At its two rear corners a book cabinet stands on swivel castors, and a robot parks underneath between them. Design the bracket under each leg that places the castor; 400 a year.

Take the corner post's inner corner as origin, x to the rear, y outward. The robot's tail has a rounded corner of 110 mm radius centred at (-82, -127). The castor's wheel sweeps a circle of 66.3 mm radius round its stem, and must stay 15 mm clear of the tail at any angle. Nothing of the bracket may stand beyond x or y = 48.

The leg is steel tube, 25 mm square, over x = -25 to 0 and y = 9 to 34. A decorative aluminium post, a quarter circle of 38 mm radius, ends level with the leg and must not be pushed up. The castor has an M12 stem 10 mm long, standing on a 30 mm hexagon. It carries 490 N, as much as 26 mm off its stem in any direction.

Clearance fixes the stem: it must be 110 + 66.3 + 15 = 191.3 mm from the centre of the tail's corner. At (29, 29) it is 191.5 mm away. That lies outside the leg and close to the post's edge, so the plate grows a rounded lug of 15 mm radius round the stem. It reaches 44 mm, within the limit.

The worst load is a wheel trailing straight out: 490 × (29 + 26) = 27 Nm at the leg's face. The plate there is 36 mm wide. At 12 mm thick it sees 31 MPa, against 235 for S235, which also welds straight to the leg.

The same 12 mm holds the M12 thread directly. The 10 mm stem ends inside it and cannot touch the post above.

The outline is laser cut and tumbled, and the thread is tapped after welding, clear of distortion and spatter. Being flat, the plate turns over for the other corner.

The model, in FreeCAD:

```python
"""Cabinet foot. From a rear post's inner corner; a lug at its outer corner takes the swivel castor."""

import math
import FreeCAD as App
import Part
from FreeCAD import Vector

CAB_R = 38
CAB_FOOT_T = 12
SWIVEL_AT = (29, 29)
SWIVEL_LUG_R = 15


def outline(*corners):
    """Returns the face of a closed outline; a corner is (x, y, radius)."""
    ends = []
    for before, corner, after in zip(corners[-1:] + corners[:-1], corners, corners[1:] + corners[:1]):
        p = Vector(corner[0], corner[1], 0)
        a = (Vector(before[0], before[1], 0) - p).normalize()
        b = (Vector(after[0], after[1], 0) - p).normalize()
        half = math.acos(a.dot(b)) / 2
        run = corner[2] / math.tan(half)
        middle = p + (a + b).normalize() * (corner[2] / math.sin(half) - corner[2])
        ends.append((p + a * run, middle, p + b * run))
    edges = []
    for (start, middle, end), following in zip(ends, ends[1:] + ends[:1]):
        edges.append(Part.Arc(start, middle, end).toShape())
        edges.append(Part.LineSegment(end, following[0]).toShape())
    return Part.Face(Part.Wire(edges))


(x, y), r = SWIVEL_AT, SWIVEL_LUG_R
foot = outline((-34, 1, 5), (CAB_R - 1, 1, 2), (x + r, y - r, r), (x + r, y + r, r), (x - r, y + r, r), (0, CAB_R - 1, r), (-34, CAB_R - 1, 5))
foot = foot.extrude(Vector(0, 0, CAB_FOOT_T))

result = foot.cut(Part.makeCylinder(6, CAB_FOOT_T, Vector(x, y, 0)))
Part.show(result)
```
